Air leaves a robot vacuum's dust bin through a window in the bin's rear wall and has to reach the blower behind it. Take the blower's axis where it crosses the flat top of the blower's ABS hood as datum. The hood has a 36 mm inlet hole there; its front edge lies 53.5 mm ahead. The bin's window is 44.4 mm wide and 12.9 high, starts level with the hood's top, and is sealed by a foam frame 4 mm thick and 4 wide that presses on this part's front. Screw heads on the hood, 5.5 mm across, stand 29.3 mm to either side, 42 mm ahead of the datum, and the deck leaves 17.2 mm of height. The air is 10 kPa below ambient and filtered. The joint with the hood is never opened; for it a tongue 1.2 mm thick and 1.5 high stands on the hood's top, its outer face 24.3 mm to either side of the datum from 45.8 mm ahead, and round the rear at the same radius. Output is 300,000 robots a year.

A tube would waste the low, wide space, so the duct is a flat box without a floor: the hood's top closes it. ABS matches the hood, and its foot can be welded on along the sides and the rear, which needs no gasket there; the foam frame seals the front. Injection moulded, it parts at that foot.

It is 52.4 mm wide, which clears the screw heads and gives the foam a 4 mm land beside the window. The rear is a half circle round the inlet. At 16.9 mm it just fits under the deck.

With 1.8 mm walls the passage is about 49 x 15 mm, or 740 mm². The window is narrower, about 560 mm², and sets the flow. Its edges lean 4 degrees, so that the mould halves shut on each other there without a slide.

The roof spans 49 mm. At 10 kPa, even simply supported, it bends with 0.01 x 49² / 8 = 3 N mm per mm, or 5.5 MPa.

The model, in CadQuery:

```python
"""Suction duct. Welded onto the hood; it leads from the gasket to the blower's inlet.

The origin is the robot's middle at floor level, with -y ahead and z up; the blower's axis crosses the hood's top at (0, 116, 55.1).
"""

import math
import cadquery as cq

WALL, THIN = 2.5, 2
DRAFT = 0.6
SHUT_OFF = 4  # lean of hidden edges along which the mould's halves shut on each other
CORNER_R = 0.8  # inside corners between walls
BASE = 20.5
FLOOR = BASE + WALL
RING_GAP = 2.1
BLOWER_AT = (0, 116)
BLOWER_Z = (FLOOR + RING_GAP, 51)
HOOD_Y = (62.2, 151.5)
HOOD_TOP = BLOWER_Z[1] + RING_GAP + THIN
DUCT_X, DUCT_TOP, GASKET = 26.2, 72, 4
DUCT_WALL = 1.8


def lean(height, angle):
    return height * math.tan(math.radians(angle))


DUCT_FRONT = HOOD_Y[0] + lean(HOOD_TOP - FLOOR, DRAFT)


def duct_block(inset=0):
    """The duct's drafted block, with its sides and top moved inward by inset."""
    x, front, y = DUCT_X - inset, DUCT_FRONT + inset, BLOWER_AT[1]
    return (
        cq.Workplane("XY", origin=(0, 0, HOOD_TOP))
        .moveTo(-x, front)
        .lineTo(x, front)
        .lineTo(x, y)
        .threePointArc((0, y + x), (-x, y))
        .close()
        .extrude(DUCT_TOP - inset - HOOD_TOP, taper=DRAFT)
    )


cavity = (
    duct_block(DUCT_WALL)
    .faces(">Z or <Y")
    .edges("not <Z")
    .fillet(CORNER_R)
)

gasket_opening = (
    cq.Workplane("XY", origin=(0, DUCT_FRONT + 1, HOOD_TOP))
    .rect(2 * (DUCT_X - GASKET), 6)
    .extrude(DUCT_TOP - GASKET - HOOD_TOP, taper=SHUT_OFF)
)

result = duct_block().cut(cavity).cut(gasket_opening)
```
